Closing the fixed end of a 12 kV, 630 A vacuum switch, this cap also carries the whole switch from its terminal. Its datum is the upper face of a copper flange, to which its edge is brazed above a ceramic end face that spans 65 to 70.5 mm diameter. The copper terminal's shoulder, 36.5 mm across, is brazed on it 1 mm above the datum, with a 23.9 mm shank passing down through it; a 52 mm stiffening ring is brazed underneath, its top at the datum. The busbar lies 13.2 mm above the datum and must stay clear. A side pull of 60 N acts 165 mm below, and stem and ceramic expand differently from −40 to +85 °C and in the brazing furnace. It must not form a magnetic ring round the current. Make 20,000 a year.

The cap must be stiff where it holds the terminal, yet give between stem and ceramic as they expand. I use 304L, non-magnetic and brazeable once nickel plated, drawn from 1 mm sheet.

The floor, with its 24 mm hole, lies flat between shoulder and stiffening ring. The side pull puts 60 N × 165 mm = 9.9 N m on it, and the ring leaves only about 2.3 mm of unsupported floor before the wall.

Outside the floor the sheet rises into a loop, 7 mm high and 67 mm across, round a 56.5 mm well. The loop flexes with heat and stays 6.2 mm below the busbar. It is only 5.25 mm wide, so its bends are restruck to a 2.5 mm outside radius; the usual inside radius of twice the thickness would not fit twice. The outer edge stands on the flange directly above the ceramic.

The part in CadQuery (millimetres):

```python
"""Fixed cap."""

import cadquery as cq

CAP_D = 67
FIXED_CAP_H = 7
WELL_D, WELL_DEPTH = 56.5, 6
LOOP_R = 2.5  # outside radius of the fixed cap's bends, restruck
CAP_T = 1
CAP_HOLE = 24

inner, outer, crest = WELL_D / 2, CAP_D / 2, FIXED_CAP_H
floor = crest - WELL_DEPTH  # upper face of the well's floor
inside_r = LOOP_R - CAP_T

# The raised loop flexes as stem and ceramic expand.
result = (
    cq.Workplane("XZ")
    .moveTo(CAP_HOLE / 2, floor - CAP_T)
    .lineTo(inner + CAP_T - LOOP_R, floor - CAP_T)
    .tangentArcPoint((LOOP_R, LOOP_R))
    .lineTo(inner + CAP_T, crest - LOOP_R)
    .tangentArcPoint((inside_r, inside_r))
    .lineTo(outer - LOOP_R, crest - CAP_T)
    .tangentArcPoint((inside_r, -inside_r))
    .lineTo(outer - CAP_T, 0)
    .lineTo(outer, 0)
    .lineTo(outer, crest - LOOP_R)
    .tangentArcPoint((-LOOP_R, LOOP_R))
    .lineTo(inner + LOOP_R, crest)
    .tangentArcPoint((-LOOP_R, -LOOP_R))
    .lineTo(inner, floor + inside_r)
    .tangentArcPoint((-inside_r, -inside_r))
    .lineTo(CAP_HOLE / 2, floor)
    .close()
    .revolve(360, (0, 0), (0, 1))
)
```
